Design the lever that holds out the right side of a robot's bumper and reports a touch. Datum: its pivot, x outboard, y rearward.

- Pivot post 4.6 in diameter, 4.2 long, vertical, with a 7 mm screw head under it.
- The bumper's inner face is an arc of radius 141.5 about (-92, 86). The lever meets it at x -22, through a gap in a skirt from x -29 to -18 and y -39 to -24.
- The bumper moves 4 rearward.
- A spring runs along y 13 from a post at x -30 and pulls inboard with 4.4 N, at most 5.1. Its hook is of 0.55 wire.
- A light barrier has a 5.5 slot along y 38. Its mouth is at x -3.5 and its beam at x -6. The beam is blocked at rest and must clear within the first third of the stroke.
- No grease; dust. 50,000 a year.

Two arms meet at the pivot, a finger and a tail. The finger bends at an elbow, so that it passes the skirt's gap straight, and ends in a round tip against the bumper. The 4 mm stroke turns the lever by 5.4°.

The tail is 38 mm long, so its end moves nearly as far as the bumper. Its flag reaches 0.8 mm past the beam and clears it after 0.9 mm of bumper travel. It is 2.4 mm thick in the 5.5 mm slot.

The spring hooks into a 1.4 mm hole in a thin lug, 1.2 mm thick, which the wire can get round. It acts on 13 mm, against 36 mm for the bumper's push, so the tip presses with 4.4 x 13 / 36 = 1.6 N. Bending in the 4 x 4 mm arms is then only about 6 MPa.

Acetal slides dry on both post and bumper. The bore is 4.8, 0.2 over the post. Everything lies in one flat outline, so it is moulded without slides.

CAD program (build123d, mm):

```python
"""Right bumper lever. Its finger bears on the bumper, the spring pulls a thin lug on its tail, and the tail's flag leaves the barrier's beam in the first third of the stroke."""

import math
from build123d import *

DRAFT, RIB_DRAFT = 1, 0.6
RUN = 0.2
LEAD_IN = 0.3
BUMPER_R = 145
BUMPER_T = 3
STRIP_TOP = 14.2
LEVER_AT, LEVER_Z, LEVER_T, LEVER_W, LEVER_JOURNAL = (92, -86), 55, 4, 4, 4.6
FINGER_X = 70
ELBOW_Y = -104
TAIL_Y = -48
LEVER_SPRING_Y = -73
LEVER_LUG = (3.4, 1.2)
SENSOR_BEAM, FLAG_COVER = 2.5, 0.8  # the beam lies so far inside the slot, and a lever's flag reaches so far past it


def disc(d, *places):
    with BuildSketch() as sketch:
        with Locations(*(places or [(0, 0)])):
            Circle(d / 2)
    return sketch.sketch


def outline(*corners):
    """A polygon; a third number rounds that corner."""
    with BuildSketch() as sketch:
        with BuildLine():
            Polyline(*[c[:2] for c in corners], close=True)
        make_face()
        for x, y, radius in (c for c in corners if len(c) > 2 and c[2]):
            fillet(sketch.vertices().sort_by_distance((x, y, 0))[0], radius)
    return sketch.sketch


def rect(x0, x1, y0, y1, radius=0):
    return outline((x0, y0, radius), (x1, y0, radius), (x1, y1, radius), (x0, y1, radius))


def bar(a, b, width):
    """A bar with round ends from a to b."""
    with BuildSketch() as sketch:
        middle = (Vector(a) + Vector(b)) / 2
        SlotCenterPoint(middle, Vector(b), width)
    return sketch.sketch


def lean(height, angle=DRAFT):
    return height * math.tan(math.radians(angle))


def drafted(sketch, start, end, angle=DRAFT, plane=Plane.XY):
    """The sketch extruded from start to end along the plane's normal, narrowing by the draft angle as it goes."""
    way, solids = math.copysign(1, end - start), []
    for face in sketch.faces():
        with BuildPart() as prism:
            extrude(Pos(0, 0, start) * face, amount=abs(end - start), dir=(0, 0, way))
            if angle:
                draft([f for f in prism.faces() if abs(f.normal_at().Z) < 0.5], Plane((0, 0, start), z_dir=(0, 0, way)), angle)
        solids += [solid.transform_shape(plane.reverse_transform) for solid in prism.solids()]
    return Part(solids)


def pad(*extrusion, **how):
    add(drafted(*extrusion, **how))


def pocket(*extrusion, **how):
    add(drafted(*extrusion, **how), mode=Mode.SUBTRACT)


def holes(d, places, start, end, angle=RIB_DRAFT):
    pocket(disc(d, *places), start, end, angle if abs(end - start) > 3.5 else 0)


def bores(d, places, start, end, angle=RIB_DRAFT):
    """Holes with a lead-in at their start."""
    holes(d, places, start, end, angle)
    pocket(disc(d + 2 * LEAD_IN, *places), start, start + math.copysign(LEAD_IN + 0.1, end - start), 45)


LEVER_SENSOR_X, LEVER_EYE_X = LEVER_AT[0] - LEVER_W / 2 - 1.5, LEVER_AT[0] - LEVER_W / 2 - LEVER_LUG[0]

inside = BUMPER_R - BUMPER_T - lean(LEVER_Z + LEVER_T - STRIP_TOP, RIB_DRAFT) - LEVER_W / 2
x, y = LEVER_AT
tip, elbow, tail = (FINGER_X - x, -math.sqrt(inside**2 - FINGER_X**2) - y), (FINGER_X - x, ELBOW_Y - y), (0, TAIL_Y - y)
flag, eye = rect(LEVER_SENSOR_X - SENSOR_BEAM - FLAG_COVER - x, 0, tail[1] - 1.2, tail[1] + 1.2), (LEVER_EYE_X + 1.8 - x, LEVER_SPRING_Y - y)
with BuildPart() as lever:
    pad(disc(LEVER_JOURNAL + 4.4) + bar((0, 0), elbow, LEVER_W) + bar(elbow, tip, LEVER_W) + bar((0, 0), tail, LEVER_W) + flag, LEVER_T, 0, RIB_DRAFT)
    pad(bar(eye, (-1, eye[1]), 3.6), LEVER_T, LEVER_T - LEVER_LUG[1], 0)
    bores(LEVER_JOURNAL + RUN, [(0, 0)], LEVER_T, 0)
    holes(1.4, [eye], LEVER_T, LEVER_T - LEVER_LUG[1])

result = lever.part
```
